A small robot lays silicon cells, 156 mm square, 0.2 mm thick and about 11 g, onto a soldering belt, and needs a plate that carries its suction cups. With the robot's wrist axis as datum and x along the cell's busbars, these lie at y = ±19.5 and ±58.5 mm and must not be touched, since they are soldered next; the cups are 16 mm across and 25 mm high, with M5 through stems that take an air tube on top. The wrist ends in a flat flange 44 mm across with two M4 threads at x = ±16 mm, the robot can carry 3 kg, and 200 plates are required each year.

Three cups always meet a flat cell together, whereas a fourth could hang clear. They sit 45 mm from the axis at 120°, which puts them at y = 0 and ±39 mm. Each is then midway between two busbars, with 11.5 mm from its rim to the busbar's centre line.

The plate is a triangle that follows this pattern. Its 10 mm corner radii are centred on the cups and leave 7.5 mm of metal round each M5 thread. The stems stand outside the 44 mm flange, so their tubes can be pushed on from above. Two M4 screws go up through the plate, and their 4 mm heads stay well above the lips of the 25 mm cups.

6061 plate, 6 mm thick, is laser-cut, then drilled and tapped in a jig and anodised. It gives the stems 6 mm of thread and weighs about 5210 x 6 x 0.0027 = 84 g, little beside the robot's 3 kg.

The laser-cut outline alone could hold neither cups nor screws, so five holes go right through it: three M5 threads at the cups' places, drawn at their core of 4.2 mm, and two clearance holes of 4.5 mm for the M4 screws at x = ±16 mm, y = 0.

The model, in CadQuery:

```python
"""Gripper plate."""

import cadquery as cq

PLATE_T = 6
GRIPPER_REACH = 45  # three cups, each between two busbars
CUP_CORE = 4.2  # tapped M5 for the cups' stems
SCREW_X, SCREW_CLEAR = 16, 4.5  # two M4 screws, up into the wrist's flange

result = (
    cq.Workplane("XY")
    .workplane(offset=-PLATE_T)
    .polygon(3, 2 * (GRIPPER_REACH + 20))
    .extrude(PLATE_T)
    .edges("|Z")
    .fillet(10)
    .faces(">Z")
    .workplane()
    .polarArray(GRIPPER_REACH, 0, 360, 3)
    .hole(CUP_CORE)
    .pushPoints([(-SCREW_X, 0), (SCREW_X, 0)])
    .hole(SCREW_CLEAR)
)
```
